- What it does: gives a robot fingertip a soft surface that holds smooth and small things.
- It is bonded to a hard plastic core. Datum: the last finger hinge; y toward the nail side, z toward the tip.
- Core, half width and y range: 7.2 and -5.5 to 12 at z = 8; 6.2 and -3.6 to 10.6 at z = 12; 5.3 and -1.8 to 9.4 at z = 15.5. It ends at z = 17.6.
- The core's painted rim, 16.6 mm wide and from y = -6.6 to 13.2, ends at z = 6.9 in front and z = -0.3 behind, and slopes from one to the other between y = 2.3 and y = 8.3, with these two corners rounded to 3 and 3.5 mm. The surfaces should meet flush there.
- The tip may reach z = 25.
- Load: 30 N pressed on the front or end, repeatedly. Dry rooms, touched by hands.
- 800 a year.

The cap has to give under the load and grip, so I mould it in TPU, which wears well and bonds to the core. It has no fastening features. It is moulded over a metal core of the same form and stripped off, which the soft material allows.

The thickness goes to the end. At the rim the cap is about 0.85 mm in front and 0.75 mm behind, and flush between the ridges. Over the core's front it is only 0.75 to 1.1 mm, so there it grips but gives little. That falls short, as the 30 N presses there too: the outside's front must move out by 1 mm at z = 12 and z = 16.2, which makes the cap about 1.4 to 2 mm thick over the core from z = 10 up and keeps the rim flush. Beyond the core's end it is 5.4 mm of solid TPU, up to z = 23, so the end can flatten against an object. The outside narrows smoothly from the rim to a rounded end for picking up small things.

On the front, 0.5 mm wide ridges stand 0.22 mm proud: four nested half ovals low on the pad and seven arches above them. They give edges that bite on smooth surfaces in more than one direction. A flat on the back forms a nail.

CAD program (CadQuery, mm):

```python
"""Tip cap."""

import math
import cadquery as cq

TIP = 23
TIP_RIM, TIP_SKIRT, RIM, NAIL = 5.3, -1.9, 1.6, [(13.5, 7), (15, 24), (10.9, 24)]
TIP_ROWS = [(-3, 8.3, -6.6, 13.2, 3.3), (3, 8.3, -6.6, 13.2, 3.3), (7.6, 8.25, -6.45, 13.1, 3.1), (12, 8, -4.9, 12.9, 2.8), (16.2, 7.3, -2.2, 12.6, 2.5),
            (19.6, 6, 0.8, 12.1, 2.3), (21.7, 4.2, 3.5, 11.1, 2.1), (22.7, 2.2, 5.6, 9.6, 2), (TIP, 0.7, 7, 8.3, 2)]
CORE_ROWS = [(-3.5, 7.65, -6, 12.55, 3.3), (3, 7.45, -5.8, 12.35, 3.25), (8, 7.2, -5.5, 12, 3.1), (12, 6.2, -3.6, 10.6, 3), (15.5, 5.3, -1.8, 9.4, 3), (17.6, 4, 0.4, 8.4, 2.6)]
Z = cq.Vector(0, 0, 1)


def polar(r, degrees):
    return r * math.cos(math.radians(degrees)), r * math.sin(math.radians(degrees))


def section(z, half, front, back, full, count=16):
    """A smooth section: fullness 2 is an ellipse, 6 nearly square."""
    mid, deep, points = (front + back) / 2, (back - front) / 2, []
    for k in range(count):
        c, s = polar(1, 360 * k / count + 90)
        r = (abs(c) ** full + abs(s) ** full) ** (-1 / full)
        points.append(cq.Vector(half * r * c, mid + deep * r * s, z))
    return cq.Wire.assembleEdges([cq.Edge.makeSpline(points, periodic=True, parameters=list(range(count + 1)))])


def body(rows, grow=0.0):
    """A smooth solid through rows, grown or shrunk all round. Its sections stand evenly along its flank."""
    wires, count, along = [], len(rows) + 2, [0]
    for a, b in zip(rows, rows[1:]):
        along.append(along[-1] + math.dist(a[:2], b[:2]))
    slopes = [[(q - p) / (along[b] - along[a]) for p, q in zip(rows[a], rows[b])] for a, b in ((max(k - 1, 0), min(k + 1, len(rows) - 1)) for k in range(len(rows)))]
    for step in range(count + 1):
        s = along[-1] * step / count
        k = min(sum(a <= s for a in along), len(rows) - 1) - 1
        span, t = along[k + 1] - along[k], (s - along[k]) / (along[k + 1] - along[k])
        z, half, front, back, full = (p + (q - p) * t * t * (3 - 2 * t) + span * t * (1 - t) * (m * (1 - t) - n * t) for p, q, m, n in zip(*rows[k:k + 2], *slopes[k:k + 2]))
        rise, spread = (m * (1 - t) + n * t for m, n in zip(slopes[k][:2], slopes[k + 1][:2]))
        out, up = polar(grow, math.degrees(math.atan2(-spread, rise)))
        wires.append(section(z + up, half + out, front - out, back + out, full))
    return cq.Workplane(obj=cq.Solid.makeLoft(wires))


def stepped(front, back, start, end):
    """All that lies beyond a shell's end, which steps from one height in front to another behind."""
    return (
        cq.Workplane("YZ")
        .polyline([(-25, front), (start, front), (end, back), (28, back), (28, back - 30), (-25, back - 30)])
        .close()
        .extrude(10, both=True)
        .edges(cq.selectors.NearestToPointSelector((0, start, front)))
        .fillet(3)
        .edges(cq.selectors.NearestToPointSelector((0, end, back)))
        .fillet(3.5)
    )


def ridges(rows, grow, lines, back):
    """Fingerprint ridges on the front of a body: each line is a spline through (x, z), or an oval (z, half width, half height)."""
    w, lines_part = 0.25, cq.Workplane("XZ")
    for line in lines:
        plane = cq.Workplane("XZ", origin=(0, back, 0))
        if isinstance(line, list):
            path = cq.Edge.makeSpline([cq.Vector(*p) for p in line])
            a, b = ([path.positionAt(k / 12) + path.tangentAt(k / 12).cross(Z) * (s * w) for k in range(13)] for s in (-1, 1))
            ridge = plane.spline(a).lineTo(b[-1].x, b[-1].y).spline(b[::-1]).close().extrude(20)
        else:
            z, half, high = line
            ridge = plane.center(0, z).ellipse(half + w, high + w).ellipse(half - w, high - w).extrude(20)
        lines_part = lines_part.union(ridge)
    return lines_part.intersect(body(rows, grow))


whorl = [(6.9, 1.3 + 1.15 * k, 1.7 + 1.3 * k) for k in range(4)]
arches = []
for k, half in enumerate((7.5, 7.4, 7.2, 6.9, 6.4, 5.7, 4.6)):
    z, drop = 13.9 + 1.22 * k, 4.2 - 0.55 * k
    arches.append([(-half, z - drop), (-half * 0.6, z - drop * 0.5), (0, z), (half * 0.6, z - drop * 0.5), (half, z - drop)])

cap = (
    body(TIP_ROWS)
    .union(ridges(TIP_ROWS, 0.22, whorl + arches, 6))
    .cut(stepped(TIP_RIM + RIM, TIP_SKIRT + RIM, 2.3, 8.3))
    .cut(cq.Workplane("YZ").polyline(NAIL).close().extrude(10, both=True))
    .cut(body(CORE_ROWS))
)

result = cap
```
